Six screw holes in the back of an outdoor control box open inside its main seal, so water that enters one reaches mains electronics. Each hole needs a soft cover.

- The hole is 9.6 mm across at the box's back face and 9.5 mm at 3.5 mm deep. There a shoulder 0.8 mm wide leads into a narrower well.
- The cover is pushed in by hand and stays in without glue.
- It must not stand out from the back face, on which the box may lie, or slip down the well.
- It comes out again when the box is opened for service.
- IP65, -10 to 40 °C.
- With six in each box, 180,000 are needed a year.

A plug that is slightly too big for its hole both seals and holds itself, so the cover needs no other fastening. I mould it in silicone, which stays elastic over the whole range from -10 to 40 °C.

The body is 9.8 mm across at its outer face, only 0.1 mm tight all round. The real seal is a round bead 2 mm down, 10.6 mm across. The hole measures 9.54 there, so the bead is pressed in by (10.6 - 9.54)/2 = 0.53 mm all round, a tenth of its radius. The same pressure gives the friction that keeps the cover in.

The cover is 3.5 mm long, like the hole. It meets the shoulder just as its outer face comes level with the box, so a thumb can't push it down the well. A 0.2 mm chamfer on the inner edge helps it start. The inner face has a dimple 4 mm across.

The model, in OpenSCAD:

```openscad
// Screw cover, outer face down: z = 0 is level with the box's back face, and z runs into the hole.

$fn = 96;

COVER_D = 9.6;
COVER_H = 3.5;
COVER_BEAD_Z = 2;

COVER_DRAFT = 0.8;
COVER_CHAMFER = 0.2;
HOLE_D = 4;
HOLE_Z = 2;
HOLE_DRAFT = 2;

// The radius of a round post or hole, d across at its wide end, at a distance high from that end.
function peg_r(d, high, draft) = d / 2 - high * tan(draft);

top_r = peg_r(COVER_D + 0.2, COVER_H, COVER_DRAFT);

rotate_extrude() {
    // post with its chamfered top and the blind hole
    polygon([
        [0, 0],
        [COVER_D / 2 + 0.1, 0],
        [top_r + COVER_CHAMFER * sin(COVER_DRAFT), COVER_H - COVER_CHAMFER * cos(COVER_DRAFT)],
        [top_r - COVER_CHAMFER, COVER_H],
        [HOLE_D / 2, COVER_H],
        [peg_r(HOLE_D, COVER_H - HOLE_Z, HOLE_DRAFT), HOLE_Z],
        [0, HOLE_Z]
    ]);

    // bead
    translate([COVER_D / 2 - 0.3, COVER_BEAD_Z])
        circle(r = 0.8);
}
```
